An energy chain brings cables and hoses to a moving head, and its end has to be held on the head's upright tube. The tube is aluminium, 52 across with a 5 mm wall, and has one 4 mm cross hole at the front. The chain's end bracket is 28 wide and 18 long. It must lie level, 12.5 above that hole's centre, pointing straight back, with its two M3 screws 52 behind the tube's axis and 14 apart. The clamp is slid on from below, before the lift's guide block is fitted.

Loads are the chain's own 0.15 kg, its cables and the jerk of a head that starts and stops at 5 m/s² all day. The chain's height and direction must come back the same after service. We make 120 a year.

The load is small, but it never stops shaking, and a chain that creeps round the tube would soon run crooked. So the part grips and is pinned as well.

It is milled from 6061 plate, 25 high. A ring bored to 52.1 goes round the tube with a wall of about 5, and a tail 40 wide runs back to 70 behind the axis as a shelf for the chain. The shoulders between ring and tail are rounded.

A 4 mm slit splits the tail along its middle. Two M4 screws across it, 38 behind the axis, pull the ring tight. I cut the slit last, so that the bore is finished while the ring is still whole. A 4 mm pin through the front of the ring enters the tube's hole and sets height and direction. The chain's M3 threads are in the top face, one each side of the slit.

The model, in build123d:

```python
"""Tube clamp. z counts up the tube's axis from the clamp's underside: the pin hole's centre is at 12.5, the chain's face at 25. x points back."""

import math
from dataclasses import dataclass
from build123d import *

UP = Vector(0, 0, 1)
REAR = Vector(1, 0, 0)
FAR, NEAR = Vector(0, 1, 0), Vector(0, -1, 0)
HERE, CUT = Location(), Mode.SUBTRACT
BED_HEIGHT = 860
RAIL_SEAT = 65
RUNNER_H = 24
CARRIAGE_T = 18
CARRIAGE_Z = RAIL_SEAT + RUNNER_H
BASE_Z = CARRIAGE_Z + CARRIAGE_T
BASE_T = 21
MIDDLE = 357
DECK_Z = BASE_Z + BASE_T
UPRIGHT_H = 82
TOP_Z = DECK_Z + UPRIGHT_H
TOP_T = 12
HEAD_PITCH, HEAD_X = 204, (-150, -231)
HEAD_Y = (MIDDLE - HEAD_PITCH / 2, MIDDLE + HEAD_PITCH / 2)
BOX_Z = TOP_Z + TOP_T
TUBE_D = 52
DOWEL_TIGHT = -0.015
LEAD_IN = 0.5
LIFT_Z = 120
CLAMP_STATION, CLAMP_H, CLAMP_W, CLAMP_TAIL, TAIL_W, SLIT = 223, 25, 62, 70, 40, 4
CLAMP_BORE = TUBE_D + 0.1
SLIM_CHAIN, SLIM_LOOP, SLIM_MOVING, SLIM_FIXED = (70, 20, 28, 26, 6), (190, 146), 44, 76
CHAIN_FOOT = 0.5
THREAD = {2.5: (0.45, 2.9, 4.5, 5.5, 2), 3: (0.5, 3.4, 5.5, 6.5, 2.5), 4: (0.7, 4.5, 7, 8, 3),
          5: (0.8, 5.5, 8.5, 10, 4), 6: (1, 6.6, 10, 11, 5), 8: (1.25, 9, 13, 15, 6)}


def spots(facing, points):
    """Places at the points, with z along facing."""
    return [Plane(origin=point, z_dir=facing).location for point in points]


def polar(radius, angle, z=0):
    return Vector(radius * math.cos(math.radians(angle)), radius * math.sin(math.radians(angle)), z)


def radial(radius, z, angles):
    """Places round the z axis that face outward."""
    return [Plane(origin=polar(radius, a, z), x_dir=UP, z_dir=polar(1, a)).location for a in angles]


def both(size):
    return (-size, size)


def within(outer, inner):
    return [a * b for a in outer for b in inner]


BED = Pos(0, 0, BED_HEIGHT)
LIFTS = [BED * Pos(x, y, LIFT_Z) for x, y in zip(HEAD_X, HEAD_Y)]
CLAMPS = within(LIFTS, [Pos(0, 0, CLAMP_STATION)])
SLIM_BENDS = [BED * Pos(x, y, BOX_Z + CHAIN_FOOT + SLIM_CHAIN[1] / 2 + SLIM_CHAIN[0]) for x, y in zip(SLIM_LOOP, HEAD_Y)]
SLIM_RUNS = [(loop - x - SLIM_MOVING, loop - SLIM_FIXED) for loop, x in zip(SLIM_LOOP, HEAD_X)]


@dataclass
class Screws:
    """Like screws. Their spots lie on the tapped face, z toward the heads; grip is from there to the screw's origin."""
    name: str
    m: float
    length: float
    grip: float
    spots: list
    kind: str = "ISO4762"


SUNK = "ISO10642"
PULL_DOWEL = "DIN7979"


def grid(facing, xs, ys, zs):
    return spots(facing, [(x, y, z) for x in xs for y in ys for z in zs])


def chain_feet(size, runs):
    radius, height, width, _, sag = size
    return [spot for run, z in zip(runs, (radius + sag, -radius))
            for spot in grid(UP, [8 - run], both(width / 4), [z - height / 2 - CHAIN_FOOT])]


CLAMP_PINS = Screws("Clamp pin", 4, 10, 5.4, radial(TUBE_D / 2, CLAMP_H / 2, [180]), PULL_DOWEL)
PINCH_SCREWS = Screws("Pinch screw", 4, 30, 18, grid(NEAR, [38], [SLIT / 2], (6.5, 18.5)))
SLIM_CHAIN_SCREWS = [Screws("Slim chain screw", 3, 10, 4, chain_feet(SLIM_CHAIN, runs), SUNK) for runs in SLIM_RUNS]


def block(x, y, z, mode=Mode.ADD):
    """A box between the limits x, y and z."""
    with Locations((sum(x) / 2, sum(y) / 2, sum(z) / 2)):
        Box(*(abs(b - a) for a, b in (x, y, z)), mode=mode)


def boss(places, d, start, end, mode=Mode.ADD):
    with Locations(*within(places, [Pos(0, 0, (start + end) / 2)])):
        Cylinder(d / 2, abs(end - start), mode=mode)


def hole(places, d, start, end):
    boss(places, d, start, end, CUT)


def lead_in(places, d, size=LEAD_IN):
    """A chamfer on the mouth of a bore below each place."""
    with Locations(*within(places, [Pos(0, 0, -size / 2)])):
        Cone(d / 2, d / 2 + size, size, mode=CUT)


def seat(place, d, depth):
    """A bore below the place, with its lead-in."""
    hole([place], d, -depth, 0)
    lead_in([place], d)


def outline(plane, corners):
    """A sketch through corners (u, v) or (u, v, radius)."""
    with BuildSketch(plane) as sketch:
        Polygon(*[corner[:2] for corner in corners], align=None)
        for u, v, radius in (corner for corner in corners if len(corner) == 3 and corner[2]):
            fillet(sketch.vertices().sort_by_distance((u, v, 0))[0], radius)
    return sketch.sketch


def prism(axis, corners, start, end, mode=Mode.ADD):
    """An outline extruded along "x" (corners in y, z), "y" (x, z) or "z" (x, y)."""
    plane, way = {"x": (Plane.YZ, REAR), "y": (Plane.XZ, FAR), "z": (Plane.XY, UP)}[axis]
    extrude(outline(Plane(way * start, plane.x_dir, plane.z_dir), corners), end - start, dir=way, mode=mode)


def mirrored(half):
    """The whole of an outline that is symmetric about u = 0."""
    return half + [(-corner[0], *corner[1:]) for corner in reversed(half)]


def seen(screws, units, piece):
    """The spots of screws that are laid out in the units, as a piece at its own place has them."""
    return within([piece.inverse()], within(units, screws.spots))


def tap(screws, units=(HERE,), piece=HERE, through=None):
    """Tapped holes, blind with their core drill, or through a wall so thick."""
    places, pitch = seen(screws, units, piece), THREAD[screws.m][0]
    depth = through or math.ceil(screws.length - screws.grip + 1.5 * pitch)
    hole(places, screws.m, -depth, 0)
    if not through:
        hole(places, screws.m - pitch, -depth - math.ceil(2 * pitch), -depth)


def clear(screws, thick, units=(HERE,), piece=HERE, start=0):
    """Clearance holes up to thick above the tapped face, with the counterbore or countersink of the heads."""
    places, (_, wide, _, counterbore, _) = seen(screws, units, piece), THREAD[screws.m]
    hole(places, wide, start, thick)
    if screws.kind == SUNK and thick >= screws.grip:
        rim = 1.12 * screws.m + thick - screws.grip
        with Locations(*within(places, [Pos(0, 0, thick - (rim - wide / 2) / 2)])):
            Cone(wide / 2, rim, rim - wide / 2, mode=CUT)
    elif thick > screws.grip:
        hole(places, counterbore, screws.grip, thick)


def pin_hole(pins, start, mouth, units=(HERE,)):
    """Tight holes for cross pins that are pressed in from outside."""
    places = seen(pins, units, HERE)
    hole(places, pins.m + DOWEL_TIGHT, start, mouth)
    lead_in(within(places, [Pos(0, 0, mouth)]), pins.m + DOWEL_TIGHT, pins.m / 10)


side, tail = CLAMP_W / 2, TAIL_W / 2
half = [(side, -side, 6), (side, 14, 20), (tail, 29, 9), (tail, CLAMP_TAIL, 1)]
with BuildPart() as clamp:
    prism("z", [(x, y, radius) for y, x, radius in mirrored(half)], 0, CLAMP_H)
    seat(Pos(0, 0, CLAMP_H), CLAMP_BORE, CLAMP_H)
    pin_hole(CLAMP_PINS, -1, (CLAMP_W - TUBE_D) / 2)  # sets its height and the line of the chain
    block((0, CLAMP_TAIL), both(SLIT / 2), (0, CLAMP_H), CUT)
    clear(PINCH_SCREWS, tail + SLIT / 2)
    tap(PINCH_SCREWS, through=tail)
    tap(SLIM_CHAIN_SCREWS[0], SLIM_BENDS[:1], CLAMPS[0])

result = clamp.part
```
